Sixty a year are needed of the piece that carries both jaws of a robot's gripper on the front of a turning spindle, in mud and rain. From the spindle's front face forward, with the spindle's bore 33 mm, it is held by four M4 screws at (±12.5, ±21.7) mm; a 24 mm thrust bearing ends at 0, a 10 x 16 x 4 lip seal covers 0 to 4 mm, and a 10 mm screw runs on to 35 mm. The jaws, 18 mm thick, swing on 6 mm pins, 30 mm long, at ±31 mm and 48 mm forward, with up to 1.36 kN on each pin, and the nut between them, also 18 mm thick and 9.5 mm forward at its rearmost, must not turn with the screw; the jaws may hold 6 kg at 151 mm.

Bearing, seal and screw share the spindle's axis, so the palm is first turned from 7075 with all their seats. A 32.96 mm spigot, 6 mm long, centres it in the spindle, and its 24.2 mm bore takes the thrust bearing, which bears on the floor at 0. The seal sits right in front of it.

Then the front is milled into a fork, 32 mm thick and 84 mm wide, which leaves metal round the pins at ±31 mm. The slot is 18.2 mm wide from 9 mm on. It guides the jaws with 0.1 mm a side, and its walls also keep the nut from turning, so no extra guide is needed.

Each tine is 6.9 mm thick, and the centred pins reach 5.9 mm into it. Half of 1.36 kN on 6 x 5.9 mm presses with 19 MPa. The pin holes are reamed in line through both tines. The payload's 59 x 0.151 = 8.9 N m pulls at most about 210 N on an M4 screw.

The model, in build123d:

```python
"""Palm. A fork for the jaws; behind it the seats of a lip seal and a 51100 thrust bearing.
z runs forward; the spindle's front face lies at z = 51."""

import math
from build123d import *

def polar(r, angle):
    return r * math.cos(math.radians(angle)), r * math.sin(math.radians(angle))


def corners(x, y):
    return [(x, y), (-x, y), (-x, -y), (x, -y)]


CLEAR = {3: 3.4, 4: 4.5, 5: 5.5, 6: 6.6, 8: 9}
FIT = 0.04  # play of a pilot, off the shaft
EDGE = 0.5  # lead-in on turned edges
SPINDLE_BORE = 33
PALM_Z = 51
PALM_D = 60
PALM_BOLTS = corners(*polar(25, 60))
FORK_D, FORK_T, FORK_GAP, FORK_FLOOR, FORK_END = 84, 32, 18.2, 60, 110
SCREW_D = 10
SCREW_SEAL = (SCREW_D, 16, 4)
PIVOT_X = 31
PIVOT_Z = 99
BASE = (Align.CENTER, Align.CENTER, Align.MIN)


def profile(*points, edge=EDGE):
    """Half section for a revolve about z, from (diameter, z) corners. Outer corners get a chamfer of edge, or of a third number."""
    at = [Vector(p[0] / 2, 0, p[1]) for p in points]
    sense = sum(a.cross(b).Y for a, b in zip(at, at[1:] + at[:1]))
    out = []
    for k, here in enumerate(at):
        before, after = at[k - 1] - here, at[(k + 1) % len(at)] - here
        square = abs(before.normalized().dot(after.normalized())) < 0.01
        size = points[k][2] if len(points[k]) > 2 else edge * (square and min(before.length, after.length) >= 2.5 * edge)
        if size and here.X and after.cross(before).Y * sense > 0:
            out += [here + before.normalized() * size, here + after.normalized() * size]
        else:
            out.append(here)
    return Face(Wire.make_polygon(out))


def top(points, z):
    """Places for holes that are drilled down from z."""
    return [Pos(x, y, z) for x, y in points]


def facing(point, way):
    return Location(Plane(point, z_dir=way))


def cut_holes(places, *points):
    tool = Solid.revolve(profile((0, 0), *points, edge=0), 360, Axis.Z)
    with Locations(*places):
        add(tool, mode=Mode.SUBTRACT)


def drill(places, d, depth, point=False):
    cut_holes(places, (d, 0), (d, -depth), (0, -depth - 0.3 * d * point))


PALM_FLANGE_T = 6

face = PALM_Z + PALM_FLANGE_T
with BuildPart() as palm:
    revolve(profile((24.2, PALM_Z - 6), (SPINDLE_BORE - FIT, PALM_Z - 6), (SPINDLE_BORE - FIT, PALM_Z), (PALM_D, PALM_Z), (PALM_D, FORK_FLOOR + 2), (FORK_D, PIVOT_Z - 11), (FORK_D, FORK_END, 4),
                    (SCREW_D + 0.2, FORK_END, 0), (SCREW_D + 0.2, PALM_Z + SCREW_SEAL[2], 0), (SCREW_SEAL[1], PALM_Z + SCREW_SEAL[2]), (SCREW_SEAL[1], PALM_Z), (24.2, PALM_Z)), Axis.Z)
    with Locations((0, FORK_T, face), (0, -FORK_T, face)):
        Box(FORK_D, FORK_T, FORK_END, align=BASE, mode=Mode.SUBTRACT)
    with Locations((0, 0, FORK_FLOOR)):
        Box(FORK_D, FORK_GAP, FORK_END, align=BASE, mode=Mode.SUBTRACT)
    drill(top(PALM_BOLTS, face), CLEAR[4], PALM_FLANGE_T)
    drill([facing((s * PIVOT_X, FORK_T / 2, PIVOT_Z), (0, 1, 0)) for s in (1, -1)], 6, FORK_T)

result = palm.part
```
